- Seat for a 2.5 mm steel ball in the valves of a small oil damper. There are two in each damper, so 2,000 a year.
- One is the relief valve: its spring presses the ball down with 11.3 N, and it must open at 100 bar. The other lets oil back into a chamber.
- Each goes into a plain 3.5 mm hole in stainless steel, with at least 2 mm of depth.
- Pressure on the ball's side can reach 240 bar and tries to push the seat out of its hole.
- It must seal the ball well and work in clean hydraulic oil.

The relief pressure fixes the bore: 11.3 N at 10 N/mm² needs 1.13 mm², which is 1.2 mm across. The refill valve works with the same bore, so one piece serves both.

I turn it from C360 brass. It machines cleanly at this size, and it is softer than the ball, so the ball can bed into the bore's edge and seal.

Outside it is 3.54 mm, a press fit of 0.04 mm, and it is 2 mm long. At 240 bar the oil pushes it out with 24 × 9.6 = 230 N. The 1.7 mm of full grip covers 18.7 mm², so with a friction of 0.1 it needs about 125 MPa of contact pressure. The fit should give more, but I'd prove it by pushing out the first ones. Chamfers of 0.15 mm at both ends let it go in either way round.

I turn the bore to 1.25 mm, because pressing the seat in closes it. The brass yields in so tight a fit and takes up about 0.03 mm of the 0.04 mm. That closes the bore by 0.03 to 0.09 mm, depending on how much of the metal can escape endways. A bore turned to 1.2 mm would be left at 1.17 to 1.11 mm, and 11.3 N would then hold the ball down until 105 to 117 bar. From 1.25 mm, 1.22 to 1.16 mm is left, and the valve opens at 97 to 107 bar. I'd press the first ones into a 3.5 mm hole in steel and try the bore with pin gauges: 1.2 mm should be left, and if it isn't, the turned size changes by the difference.

CAD program (build123d, mm):

```python
"""Valve seat."""

from functools import cache
from build123d import *

TURNED_PRESS = 0.04
SEAT_LEAD = 0.15
SEAT_D = 3.5
SEAT_BORE = 1.2  # once pressed in
SEAT_CLOSING = 0.05  # what the press fit takes off the bore
SEAT_L = 2
UP = (Align.CENTER, Align.CENTER, Align.MIN)


def tube(outer, inner, length, lead=0.0):
    """From z = 0 up, with a lead-in at both ends."""
    with BuildPart() as piece:
        Cylinder(outer / 2, length, align=UP)
        if lead:
            chamfer(piece.edges().filter_by(GeomType.CIRCLE), lead)
        Cylinder(inner / 2, length, align=UP, mode=Mode.SUBTRACT)
    return piece.part


@cache
def make_valve_seat():
    return tube(SEAT_D + TURNED_PRESS, SEAT_BORE + SEAT_CLOSING, SEAT_L, SEAT_LEAD)


result = make_valve_seat()
```
